- Job: insulate a positive tab of a battery cell where it leaves the wound roll and crosses above it. One design serves three tabs.
- Each tab is an aluminium strip, 4 x 0.2 mm. It rises from the roll, bends over at an inner radius of 0.3 mm and crosses the cell's axis.
- The tabs rise 6.0, 9.8 and 11.7 mm from the axis. Their crossing runs lie on each other, undersides 0.5, 0.75 and 1.0 mm above the roll's top.
- Inside the roll, the cathode's edge is 2 mm below the top and the opposite electrode's edge 1 mm below.
- The insulator under the runs has a central hole of 5.4 mm and is solid beyond it on the far side.
- Each tab starts to fold back 9.0 mm past the axis. From there it must be bare for welding.
- It is applied to the straight tab and bent with it.
- 3.9 V; electrolyte; an estimated 120 °C in an overload.
- 15 million a year.

One length has to suit three tabs that start at different radii, and the crossing run of 14.5 mm does. On the outermost tab it ends 14.5 - 11.7 = 2.8 mm past the axis, just beyond the edge of the insulator's hole at 2.7. On the innermost it ends 8.5 mm past the axis, 0.5 mm before the fold, so the weld end stays bare.

The other leg reaches 5 mm down from the tab's underside at the bend. That puts its end 2 to 2.5 mm below the cathode's edge on all three, so no bare tab faces the opposite electrode's edge.

The wrap is one turn of adhesive polyimide film, wound on from the reel. Polyimide keeps its strength at the tab's overload temperature. At 3.9 V the film needs little thickness, and 0.025 mm is what fits: the runs are 0.25 mm apart and the tab takes 0.2, which leaves 0.05 for two skins. It is thin enough to follow the tab's bend.

The part in build123d (millimetres):

```python
"""Tab wrap. The origin is on the tab, where its inner face and the underside of its run would meet if the bend were sharp.
-Y points to the cell's axis and Z up out of the roll."""

from build123d import *

TAB_W = 4
TAB_T = 0.2
TAB_BEND = 0.3
WRAP_T, WRAP_DOWN, WRAP_ACROSS = 0.025, 5, 14.5  # a positive tab is wrapped from inside the cathode to near its fold


def strip(t, *corners):
    """The section of a sheet of thickness t that lies to the left of the line through the corners."""
    ways = [(Vector(b[:2]) - Vector(a[:2])).normalized() for a, b in zip(corners, corners[1:])]
    back = []
    for corner, a, b in zip(corners, ways[:1] + ways, ways + ways[-1:]):
        p = Vector(corner[:2]) + (a + b).rotate(Axis.Z, 90) * t / (1 + a.dot(b))
        back.append((p.X, p.Y, *(r - t if a.cross(b).Z > 0 else r + t for r in corner[2:])))
    return section(*corners, *reversed(back))


def section(*corners):
    """A face with corners (x, y) or, rounded, (x, y, radius)."""
    face = Face(Wire.make_polygon([c[:2] for c in corners]))
    for x, y, radius in (c for c in corners if len(c) == 3):
        face = face.fillet_2d(radius, [face.vertices().sort_by_distance((x, y))[0]])
    return face


with BuildPart() as wrap:
    for skin, mode in ((WRAP_T, Mode.ADD), (0, Mode.SUBTRACT)):
        with BuildSketch(Plane.YZ):
            add(strip(TAB_T + 2 * skin, (-WRAP_ACROSS, -skin), (-skin, -skin, TAB_BEND - skin), (-skin, -WRAP_DOWN)))
        extrude(amount=TAB_W / 2 + skin, both=True, mode=mode)

result = wrap.part
```
